A draw-out breaker must trip before it parts from the busbars. This lever feels a fixed steel cam and turns the opening shaft. Positions are from its pivot, breaker connected.

- Pivot: 6 mm stud on a plate; room from 1 to 3.1 mm off the plate.
- Cam: crest 23.5 mm below, 59 to 82 mm back, with 45° flanks. The breaker moves forward over it. No contact when connected or 39 mm out.
- Shaft's nose: 19.3 mm back, 123.7 mm up. Push it 4 mm forward by about 5 mm of travel, then to 5.4 mm; about 10 N, estimated.
- Floor slot: 3.5 mm wide, 72 to 100 mm back.
- Rest: 9 mm collar, 24 mm back, 107 mm up.
- Keep clear of a 10 mm axle (2 back, 90 up) and a 22 mm bush (66 back, 52 up).
- No return spring; 4,000 a year.

One flat bell crank does it: a foot on the cam, a head behind the shaft's nose. It is laser cut from 2 mm C45, which fits the room beside the plate and the floor slot. It is hardened, because the foot rubs on the cam at every racking.

The foot is a 5 mm radius, 90 mm behind the pivot, and hangs 5 mm below the cam's crest. When connected it clears the flank by 0.5 mm, so the lift begins almost at once. At the head, 124 mm up, 5 mm of lift becomes 5 x 124 / 90 = 6.9 mm. Less the 0.4 mm gap to the nose, that leaves 6.5 mm where 5.4 are needed.

The upright leg runs between axle and bush. Near the top its rear edge is cut back to rest on the collar. Nearly the whole lever lies behind the pivot, so gravity returns it.

The pivot hole is 6.1 mm, for free movement on the stud.

CAD program (CadQuery, mm):

```python
"""Interlock lever. The cradle's cam lifts its foot; its head then turns the opening shaft, so that the breaker trips and cannot latch. It rests on the flag stud's collar.

Points are (y, z) in the breaker: y runs back, z is up, and the pivot is at (22, 100), not at the origin. x = 0 is the face toward the plate."""

from math import atan2, cos, degrees, radians, sin, tan
import cadquery as cq

OPEN_SHAFT = (32, 238)
FLAG_STUD = (46, 207)
NOSE_R = 17
NOSE_AT = -57
FEELER_STUD = (22, 100)
FEELER_FOOT = (112, 76.5)
FEELER_R = 5


def polar(centre, radius, angle):
    return centre[0] + radius * cos(radians(angle)), centre[1] + radius * sin(radians(angle))


def heading(a, b):
    return degrees(atan2(b[1] - a[1], b[0] - a[0]))


def outline(*corners):
    """A polygon; a third number rounds that corner."""
    runs = []
    for before, corner, after in zip(corners[-1:] + corners[:-1], corners, corners[1:] + corners[:1]):
        point, radius = corner[:2], corner[2] if len(corner) > 2 else 0
        turn = (heading(point, after) - heading(before, point) + 180) % 360 - 180
        back = radius * tan(radians(abs(turn) / 2))
        runs.append((polar(point, back, heading(point, before)), polar(point, back, heading(point, after)), radius))
    sketch = cq.Workplane("YZ").moveTo(*runs[-1][1])
    for start, end, radius in runs:
        sketch = sketch.lineTo(*start)
        if radius:
            sketch = sketch.tangentArcPoint(end, relative=False)
    return sketch.close()


(y, z), foot, head, back = FEELER_STUD, FEELER_FOOT[0], polar(OPEN_SHAFT, NOSE_R, NOSE_AT)[0] + 0.4, FLAG_STUD[0] - 4.5

result = (
    outline((y - 7, z - 7, 6), (55, z - 7, 10), (foot - FEELER_R, 86, 3), (foot - FEELER_R, FEELER_FOOT[1]),
            (foot + FEELER_R, FEELER_FOOT[1]), (foot + FEELER_R, 97, 6), (40, 114, 10), (47, 192, 10), (back, 202, 2), (back, 212, 2),
            (head + 5, 218, 3), (head + 5, 225, 2), (head, 225, 0.5), (head, 219.5, 1), (34, 212, 4), (35, 186, 10), (y - 7, z + 5, 10))
    .moveTo(*FEELER_STUD).circle(6.1 / 2)
    .extrude(2)
    .union(cq.Workplane("YZ").moveTo(*FEELER_FOOT).circle(FEELER_R).extrude(2))
)
```
